Each pool cleaner has four of these wheels, 120,000 a year. The same piece serves at the rear, where a motor's pinion drives it, and at the front, where it drives a brush.

Datum: wheel axis, at the end of the frame's axle boss; outboard is positive.
- Axle: fixed, 8 mm, with a retaining clip at 27.1. Two flanged bushes, 8 × 10 × 7.5, flange 15 × 1, go into the wheel.
- Track: neutral line at radius 50.5, 40 teeth a turn, belt face 1 inside that line. The track's teeth are 2 wide at the tip, reach 3.6 inside the line and lie from 4.3 to 32.3.
- Pinion: 12 teeth, module 1.5, 20°, profile shift +0.3, 27 off the axis, from -7.2 to 0.8. The brush gear has 18 teeth of the same form, 22.5 off the axis, from -7.2 to 0; a thrust ring on its end, 22.6 across, reaches 1.0 and runs against the wheel's web.
- Frame: a housing of inner radius 41.5 round the gears, its edge at -2.7.
- Side cover: ribs at 30.
- Torque: 2.6 N m, 3.6 N m at the current limit. Grit and chlorinated water, no lubricant.

Both gears must run inside the wheel: 12 + 2 × 27 / 1.5 gives a ring gear of 48 teeth, and the brush gear's centre distance gives the same. So one moulding does both jobs.

I use acetal, which runs wet without grease and takes the tooth load. The pinion's torque is 3.6 / 4 = 0.9 N m, or 100 N at its 9 mm pitch radius.

A 2.5 mm web joins hub and rim. The ring gear stands 8 mm inboard of it, inside the frame's housing, with 2.4 mm of wall behind its tooth gaps. Outside, 40 cogs with a tip radius of 49.45 mm carry the belt, and their gaps are deeper than the track's teeth. Eight ribs tie hub to rim against side knocks.

The hub is 24.5 mm long between the bush flanges, which leaves 0.6 mm of end play on the axle. Its bore is moulded small and reamed to 10 mm, so that both bushes press in true.

The part in build123d (millimetres):

```python
"""Wheel. It turns about z, which points outboard from the robot's middle; the brief's datum, the end of the axle boss, is at z = 147.2."""

import math
from build123d import *

WALL = 2.5
DRAFT = 1.0
ROOT = 0.8
WHEEL_R = 50.5
BELT_IN = 1
TOOTH_DEPTH = 3.6
WHEEL_TEETH = 40
WHEEL_IN, WHEEL_WEB, WHEEL_HUB, WHEEL_OUT = 145, 148.5, 173, 176
BUSH_D = 10
MODULE, SHIFT, BACKLASH = 1.5, 0.3, 0.3
RING_TEETH = 48
GEAR_W = 8


def lean(height, angle=DRAFT):
    return abs(height) * math.tan(math.radians(angle))


def polar(r, angle):
    return r * math.cos(math.radians(angle)), r * math.sin(math.radians(angle))


def peg(at, way, d, length, draft=DRAFT):
    """A round peg or pin hole, d across at its start, that narrows along its way."""
    plane = Plane(at, z_dir=way)
    return Solid.make_cone(d / 2, d / 2 - lean(length, draft), length, plane) if draft else Solid.make_cylinder(d / 2, length, plane)


def turned(points):
    """Points (r, z) revolved about z."""
    return Solid.revolve(Face(Wire.make_polygon([(r, 0, z) for r, z in points])), 360, Axis.Z)


def oblong(plane, u, v, half_u, half_v, r):
    """A rectangle about (u, v) with corners of radius r."""
    corners = [(u + a * (half_u - r), v + b * (half_v - r), turn) for a, b, turn in ((1, 1, 0), (-1, 1, 90), (-1, -1, 180), (1, -1, 270))]
    if not r:
        return Wire.make_polygon([plane.from_local_coords(c[:2]) for c in corners])
    arcs = [[plane.from_local_coords(Vector(x, y) + Vector(polar(r, turn + a))) for a in (0, 45, 90)] for x, y, turn in corners]
    edges = []
    for arc, after in zip(arcs, arcs[1:] + arcs[:1]):
        edges.append(Edge.make_three_point_arc(*arc))
        if (after[0] - arc[2]).length > 1e-6:
            edges.append(Edge.make_line(arc[2], after[0]))
    return Wire(edges)


def pad(u, v, half_u, half_v, start, end, r=0, draft=DRAFT, on=Plane.XY):
    """A drafted block on a plane: it has its sizes at start, and narrows toward end."""
    less = lean(end - start, draft)
    ends = [oblong(on.offset(h), u, v, half_u - d, half_v - d, max(r - d, 0.3) if r else 0) for h, d in ((start, 0), (end, less))]
    return Solid.make_loft(ends, ruled=True) if draft else Solid.extrude(Face(ends[0]), on.z_dir * (end - start))


def inside_corners(part, where=lambda x, y, z: True):
    """The sharp hollow edges of a moulding; where chooses among them by their middles."""
    sides = {}
    for face in part.faces():
        for edge in face.edges():
            sides.setdefault(edge, []).append((face, edge))
    found = []
    for edge, pair in sides.items():
        if len(pair) == 2 and edge.length > 0.01 and where(*edge @ 0.5):
            a, b = (face.normal_at(edge @ 0.5) for face, _ in pair)
            if a.cross(b).dot(pair[0][1] % 0.5) < -0.5:
                found.append(edge)
    return found


def gear(teeth, tip, root, thinner):
    """Involute teeth, the first on +x; tip and root in modules from the pitch circle, before SHIFT moves both outward."""
    pitch = MODULE * teeth / 2
    base, outer, inner = pitch * math.cos(math.radians(20)), pitch + MODULE * (tip + SHIFT), pitch - MODULE * (root - SHIFT)
    involute = lambda r: math.sqrt(r * r / base**2 - 1) - math.acos(base / r)
    thick = MODULE * (math.pi / 2 + 2 * SHIFT * math.tan(math.radians(20))) - thinner
    half = lambda r: math.degrees(thick / (2 * pitch) + involute(pitch) - involute(max(r, base)))
    foot = max(base, inner)
    flank, edges = (foot, (foot + outer) / 2, outer), []
    for k in range(teeth):
        a, b = 360 * k / teeth, 360 * (k + 1) / teeth
        edges += [Edge.make_three_point_arc(*(polar(r, a + s * half(r)) for r in flank)) for s in (-1, 1)]
        edges.append(Edge.make_line(polar(outer, a - half(outer)), polar(outer, a + half(outer))))
        if inner < foot:
            edges += [Edge.make_line(polar(inner, a + s * half(foot)), polar(foot, a + s * half(foot))) for s in (-1, 1)]
        edges.append(Edge.make_line(polar(inner, a + half(foot)), polar(inner, b - half(foot))))
    return Face(Wire.combine(edges)[0])


def cogs(z, less):
    """The wheel's outline, with a gap on +x."""
    tip, root, step = WHEEL_R - BELT_IN - 0.05 - less, WHEEL_R - TOOTH_DEPTH - 0.3 - less, 360 / WHEEL_TEETH
    shape = [(root, -1.3 - less / 2), (root, 1.3 + less / 2), (tip, 2.3 + less / 2), (tip, None)]
    return Wire.make_polygon([(*polar(r, k * step + (math.degrees(w / r) if w else step - math.degrees(shape[2][1] / r))), z) for k in range(WHEEL_TEETH) for r, w in shape])


web, rim, bore = WHEEL_WEB + WALL, WHEEL_R - TOOTH_DEPTH - 2.3, BUSH_D / 2
with BuildPart() as wheel:
    add(Solid.make_loft([cogs(WHEEL_IN, 0.06), cogs(WHEEL_WEB + 1, 0), cogs(WHEEL_OUT, lean(WHEEL_OUT - WHEEL_WEB, 0.6))], ruled=True))
    add(turned([(0, WHEEL_IN), (rim + 0.1, WHEEL_IN), (rim, WHEEL_WEB), (0, WHEEL_WEB)]), mode=Mode.SUBTRACT)
    add(turned([(7.6, web), (rim - 0.3, web), (rim, WHEEL_OUT), (0, WHEEL_OUT), (0, WHEEL_HUB), (7.3, WHEEL_HUB)]), mode=Mode.SUBTRACT)
    with PolarLocations(0, 8):
        add(pad(25.8, 0, 19, 0.85, web, WHEEL_HUB - 6, 0, 0.6))
    add(peg((0, 0, WHEEL_WEB), (0, 0, -1), 2 * (MODULE * (RING_TEETH / 2 + 1.55) + 2.4), GEAR_W))  # ring gear
    fillet(inside_corners(wheel.part, lambda x, y, z: math.hypot(x, y) < rim + 0.5), ROOT)
    with BuildSketch(Plane.XY.offset(WHEEL_WEB - GEAR_W)):
        add(gear(RING_TEETH, 1.25, 0.75, -BACKLASH / 2))
    extrude(amount=GEAR_W, mode=Mode.SUBTRACT)
    fillet(inside_corners(wheel.part, lambda x, y, z: abs(z - WHEEL_WEB) < 0.01), 0.3)  # where the teeth stand on the web; the pinion ends short of it
    add(turned([(0, WHEEL_WEB), (bore + 0.3, WHEEL_WEB), (bore, WHEEL_WEB + 0.5), (bore, WHEEL_HUB - 0.5), (bore + 0.3, WHEEL_HUB), (0, WHEEL_HUB)]), mode=Mode.SUBTRACT)  # reamed H7 for two 8 x 10 bushes

result = wheel.part
```
